- Part: inner shell of the lower right foreleg of a walking toy horse. It carries the knee joint and half of the hoof.
- Datum: knee axis and the plane where the two shells meet; outward is positive.
- On the knee axis, from inside out: a thigh eye (bore 4.2 mm, 2.1 mm thick, centred on the plane); the outer shell (3.2 mm socket, 1.15 to 2.3 mm); a link's eye (bore 3.1 mm, 2.5 to 7.9 mm); a headed pin (shank 1.1 x 3 mm) whose head seats at 8.1 mm.
- 7.5 mm forward of the knee: a tie rod's eye (bore 3.2 mm, 2.1 mm thick), then the outer shell's 2.2 mm socket.
- Hoof: 1.8 mm radius about a point 16.4 mm below the knee and 0.4 mm behind it.
- The link pulls with up to 3 N, 5.9 mm from the plane, and the tie rod with up to 5.3 N.
- 100,000 a year.

All the joints hang on this shell, so its two posts are moulded in one with it, in ABS. That saves two loose axles in a cheap kit.

The knee post is stepped. The thigh runs on 4.0 mm, the outer shell is pressed on 3.2 mm and stops on that step, and the link turns on 2.9 mm, which the shell's socket passes without touching. The rod's peg steps from 3.0 to 2.2 mm in the same way, and both shells hold it. The post's end has a hole for the headed pin.

The link bends the post most where the 2.9 mm part begins: 3 N x 3.6 mm / 2.4 mm³ = 4.5 MPa, little for ABS.

The plate is 1.15 mm thick. It is open from 3.4 mm below the knee upward, where the eyes swing. Below that a 1.1 mm rim meets the other shell, so the shin is a hollow box down to the hoof.

CAD program (FreeCAD, mm):

```python
"""Fore cannon inner right. Built as the left one and mirrored at the end, so outward is -z in the result; the knee axis is z, forward is -x and up is +y."""

import math
import FreeCAD as App
import Part
from FreeCAD import Vector

DRAFT = 1.5
PLAY = 0.2  # running fits, on the diameter and end to end
PIN_GRIP = 0.025
LEAD_IN = 0.3
POST_D = 3.2  # the knee post's seat, which the outer shell is pressed on
JOURNAL_D = 2.9  # beyond that seat, for the link: the shell passes it without touching
PEG_D = 2.2  # the tie rod's peg, where the outer shell is pressed on it
SHOULDER_STEP = 0.8  # thigh and tie rod run on a step this much thicker than the seat, which stops the outer shell
PIN_D, PIN_L = 1.1, 3.0
KNEE_ARM = 7.5
FORE = -1
LEG_Z, LEG_HALF, LEG_PLATE = 12.6, 2.3, 1.15  # the leg's middle from the horse's centre plane, half the leg's thickness, and a shell's plate
LEG_GAP = LEG_HALF - LEG_PLATE
LINK_Z, LINK_T = LEG_Z + LEG_HALF + PLAY, 1.2
LINK_PITCH = LINK_T + PLAY
LOWER_SLEEVE = 4 * LINK_PITCH - PLAY
LOWER_PIN_Z = LINK_Z + LOWER_SLEEVE + PLAY
FORE_CANNON = [(2.8, 0), (1.6, 2.3), (-1, 2.6), (-4.2, 1.5), (-7.2, 2.3), (-9.5, 1.2), (-9.4, -1.4), (-7.1, -2.9), (-5.5, -6), (-3.4, -11.5), (-1.5, -16.8), (0.4, -18.2), (2.2, -17),
               (2.3, -11.5), (2.1, -6), (2.2, -2.8)]
LEG_EDGE, LEG_RIM, LEG_RELIEF = 0.5, 1.1, 3.4


def spans(points, like=None):
    """The four Bezier poles of each span of a smooth closed curve through points; like gives the outline whose spacing it takes."""
    like, count = like or points, len(points)
    places = [Vector(x, y, 0) for x, y in points]
    steps = [math.dist(a, b) ** 0.75 for a, b in zip(like, like[1:] + like[:1])]
    runs = [(b - a) * (1 / step) for a, b, step in zip(places, places[1:] + places[:1], steps)]
    slopes = runs[:]
    for k in list(range(count)) * 12:
        total = (runs[k - 1] * 3 - slopes[k - 1]) * steps[k] + (runs[k] * 3 - slopes[(k + 1) % count]) * steps[k - 1]
        slopes[k] = total * (1 / (2 * (steps[k] + steps[k - 1])))
    return [(a, a + p * (step / 3), b - q * (step / 3), b)
            for a, b, p, q, step in zip(places, places[1:] + places[:1], slopes, slopes[1:] + slopes[:1], steps)]


def bezier_edge(poles):
    curve = Part.BezierCurve()
    curve.setPoles(list(poles))
    return curve.toShape()


def bezier_face(rows):
    surface = Part.BezierSurface()
    surface.increase(len(rows) - 1, len(rows[0]) - 1)
    for u, row in enumerate(rows, 1):
        for v, pole in enumerate(row, 1):
            surface.setPole(u, v, pole)
    return surface.toShape()


def outline(points):
    return Part.Face(Part.Wire([bezier_edge(poles) for poles in spans(points)]))


def inward(points, tangents):
    """The directions into an outline, square to these tangents."""
    hand = math.copysign(1, sum(a[0] * b[1] - a[1] * b[0] for a, b in zip(points, points[1:] + points[:1])))
    return [Vector(-t.y, t.x, 0).normalize() * hand for t in tangents]


def shrunk(points, rim):
    """The outline of a recess that leaves a rim of even width."""
    fine, tangents = [], []
    for poles in spans(points):
        edge = bezier_edge(poles)
        count = round(edge.Length / 0.3)
        for k in range(count):
            u = edge.getParameterByLength(edge.Length * k / count) if k else edge.FirstParameter
            p = edge.valueAt(u)
            fine.append((p.x, p.y))
            tangents.append(edge.tangentAt(u))
    kept = []
    for (x, y), normal in zip(fine, inward(points, tangents)):
        place = (x + normal.x * rim, y + normal.y * rim)
        if min(math.dist(place, p) for p in fine) > 0.995 * rim:
            gap = math.dist(place, kept[-1][0]) if kept else rim * 10
            if gap > 3 or gap > 0.8 and math.degrees(normal.getAngle(kept[-1][1])) * gap > 35:
                kept.append((place, normal))
    return [place for k, (place, _) in enumerate(kept) if k == 0 or math.dist(place, kept[0][0]) > 0.8]


def pillow(points, base, top, edge, rise):
    """A solid on an outline, from base to top, with drafted sides that end in a rounded edge, edge wide and rise high."""
    way, normals = math.copysign(1, top - base), inward(points, [poles[1] - poles[0] for poles in spans(points)])
    height = abs(top - base)

    def ring(up, share):
        inset = up * math.tan(math.radians(DRAFT)) + share * edge
        moved = [(x + n.x * inset, y + n.y * inset) for (x, y), n in zip(points, normals)]
        return [[Vector(p.x, p.y, base + way * up) for p in poles] for poles in spans(moved, points)]

    flank = [ring(0, 0), ring(height - rise, 0)]
    crown = [flank[1], ring(height - rise * 0.48, 0), ring(height - rise * 0.08, 0.42), ring(height, 1)]
    sides = [bezier_face(patch) for rings in (flank, crown) for patch in zip(*rings)]
    ends = [Part.Face(Part.Wire([bezier_edge(poles) for poles in end])) for end in (flank[0], crown[-1])]
    return Part.makeSolid(Part.Shell(sides + ends))


def rod(at, d, start, end, lead):
    """A round feature along z from start to end, d across. lead chamfers a peg's end; a negative one flares a hole's mouth at start."""
    way, r = math.copysign(1, end - start), d / 2
    if lead < 0:
        steps = [(r - lead * 0.6, start), (r, start - way * lead), (r, end)]
    else:
        steps = [(r, start), (r, end - way * lead), (r - lead * 0.6, end)]
    profile = Part.makePolygon([Vector(at[0] + x, at[1], z) for x, z in [(0, start), *steps, (0, end), (0, start)]])
    return Part.Face(profile).revolve(Vector(at[0], at[1], 0), Vector(0, 0, 1), 360)


def pin_post(at, start, end, d):
    """A pivot post whose end takes a headed pin."""
    return rod(at, d, start, end, LEAD_IN).cut(rod(at, PIN_D - PIN_GRIP, end, end - PIN_L - 0.4, -LEAD_IN))


# The inner shell, z = 0 on the joint face. It carries the link's post and the rod's peg, the outer one is pressed on them.
post, peg = (0, 0), (FORE * KNEE_ARM, 0)

half = pillow(FORE_CANNON, 0, -LEG_HALF, LEG_EDGE, 1.6 * LEG_EDGE)
recess = outline(shrunk(FORE_CANNON, LEG_RIM)).translated(Vector(0, 0, -LEG_GAP)).extrude(Vector(0, 0, LEG_GAP + 1))
half = half.cut(recess)
half = half.cut(Part.makeBox(40, 40, LEG_GAP + 1, Vector(-20, -LEG_RELIEF, -LEG_GAP)))
half = half.removeSplitter()

half = half.fuse(rod(post, POST_D + SHOULDER_STEP, -LEG_GAP, LEG_GAP, 0.1))  # the step that carries the thigh
half = half.fuse(rod(post, POST_D, LEG_GAP, LEG_HALF, PLAY))
half = half.fuse(pin_post(post, LEG_HALF, LOWER_PIN_Z - LEG_Z, JOURNAL_D))
half = half.fuse(rod(peg, PEG_D + SHOULDER_STEP, -LEG_GAP, LEG_GAP, 0.1))
half = half.fuse(rod(peg, PEG_D, LEG_GAP, LEG_HALF + LEAD_IN, LEAD_IN))
half = half.removeSplitter()

result = half.mirror(Vector(0, 0, 0), Vector(0, 0, 1))
Part.show(result)
```
